- Spacer between the sole of a robot's lower leg cover and the leg bracket above it.
- Datum: leg's middle plane (x), y rearward, floor (z).
- Sole: moulded, inside face at z = 53, flat only to about x = ±50, then curving up. The wall may vary.
- Bracket: underside at z = 67, with M4 threads at x = ±45, y = -131 and -106. The screws come up through the sole.
- Setting shims, 14 x 39 mm and 0 to 4 thick (2 nominal), lie over each pair of screws, from y = -138 to -99, to adjust the cover's height.
- Tyre: passes through a slot in the sole, 68 wide, ending at y = -94 with 22 mm corners.
- Knocks of 200 N on the cover.
- 100 a year.

Without a spacer the screws would bend the sole up through the 14 mm gap. The block fills it from 53.15 to 65, leaving glue below and the nominal 2 mm shim above.

It is a U round the tyre's slot: a pad over each pair of screws, joined behind the wheel by a bridge 10 mm wide. One piece keeps four 4.5 holes in pattern while it is bonded in. The opening is 72 wide, 2 mm back from the slot's edge each side, so it never shows or meets the tyre.

Behind y = -99 the top is 3 mm lower. The bracket therefore bears only on the shimmed pads, whatever shim is chosen.

The outer lower edges are cut to the cover's curve with 1 mm of air. The block then stands on the flat of the sole and cannot rock on the moulded radius.

Sintered PA12 gives that curved edge with no tool.

CAD program (CadQuery, mm):

```python
"""Sole block right, in its place on the robot: x runs from the robot's middle, so the leg's middle plane lies at x = 175 (POD_X)."""

import math
import cadquery as cq

SIDES = (-1, 1)  # left and right, seen from the front
BOND = 0.15  # glue line
WALL = 3  # formed skins
CLEAR = {2.5: 2.9, 3: 3.4, 4: 4.5, 5: 5.5, 6: 6.6, 8: 9}  # clearance holes
POD_X = 175
POD = tuple((z, POD_X - a, POD_X + a, *rest) for z, a, *rest in (
    (46, 41, -230, -12, 0.45, 0.22), (59, 85, -283, 52, 0.45, 0.24), (123, 96, -299, 74, 0.4, 0.21), (200, 89, -263, 36, 0.35, 0.19),
    (281, 78, -217, -2, 0.31, 0.14), (354, 60, -178, -45, 0.2, 0.07), (395, 28, -145, -68, 0.07, 0)))
SOLE_SHIM_T = 2
SOLE_PLAY = 1
WHEEL_SLOT = (68, 182, 22)
SOLE_Z = 50
WHEEL_Y = -185
ROD_X = 45
BRACKET_Z = (67, 178)
SOLE_SCREWS = tuple((s * ROD_X, y) for y in (-131, -106) for s in SIDES)


def skin_point(rows, s, turn):
    """The point of a skin at station s (0 at the lower pole, 1 a section) and at an angle round it: a cubic B-spline over the sections."""
    def ring(k):
        size = 1 if 0 < k <= len(rows) else 0 if k in (0, len(rows) + 1) else -1
        z, x0, x1, y0, y1, flank, end = rows[min(max(k - 1, 0), len(rows) - 1)]
        c, n = math.cos(turn), math.sin(turn)
        return ((x0 + x1 + size * (x1 - x0) * c * (1 + flank * n * n)) / 2, (y0 + y1 + size * (y1 - y0) * n * (1 + end * c * c)) / 2, z)

    k, t = int(s), s % 1
    weights = ((1 - t) ** 3, 3 * t ** 3 - 6 * t * t + 4, -3 * t ** 3 + 3 * t * t + 3 * t + 1, t ** 3)
    return cq.Vector(*(sum(w * v for w, v in zip(weights, values)) / 6 for values in zip(*(ring(k + i) for i in (-1, 0, 1, 2)))))


def skin(rows, out=0.0):
    """The smooth solid of these sections, grown by out all round."""
    around, count, step, wires = 36, 3 * len(rows) + 3, 0.001, []
    for i in (0, 0.4, *range(1, count), count - 0.4, count):
        s, points = 0.12 + (len(rows) + 0.76) * i / count, []
        for j in range(around):
            turn = math.radians(95 + 360 * j / around)
            here = skin_point(rows, s, turn)
            normal = (skin_point(rows, s, turn + step) - here).cross(skin_point(rows, s + step, turn) - here).normalized()
            points.append(here + normal * out)
        if i in (0, count):
            level = sum(p.z for p in points) / around
            points = [cq.Vector(p.x, p.y, level) for p in points]
        edge = cq.Edge.makeSpline(points, periodic=True, parameters=list(range(around + 1)))
        wires.append(cq.Wire.assembleEdges([edge]))
    return cq.Solid.makeLoft(wires)


SOLE_TOP = BRACKET_Z[0] - SOLE_SHIM_T


def make_sole_block_right():
    front, back = SOLE_SCREWS[0][1] - 7, SOLE_SCREWS[-1][1] + 7
    depth = SOLE_Z + WALL + BOND - SOLE_TOP
    top = cq.Workplane("XY", origin=(POD_X, 0, SOLE_TOP))
    wheel_slot = (
        top.moveTo(0, WHEEL_Y)
        .rect(WHEEL_SLOT[0] + 4, WHEEL_SLOT[1] + 4)
        .extrude(depth, combine=False)
        .edges("|Z")
        .fillet(WHEEL_SLOT[2])
    )
    sole = (
        cq.Workplane("XY", origin=(POD_X, 0, SOLE_TOP))
        .moveTo(0, front + 56 / 2)
        .rect(2 * ROD_X + 14, 56)
        .extrude(depth)
        .edges("|Z")
        .fillet(4)
        .pushPoints(SOLE_SCREWS)
        .hole(CLEAR[4])
        .cut(wheel_slot)
    )
    sole = sole.intersect(cq.Workplane(obj=skin(POD, -WALL - SOLE_PLAY)))  # it stands on the flat of the sole alone
    step = cq.Workplane("XY", origin=(0, back, SOLE_TOP - 3)).box(300, -back, 100 - (SOLE_TOP - 3), centered=False)
    return sole.cut(step)


result = make_sole_block_right()
```
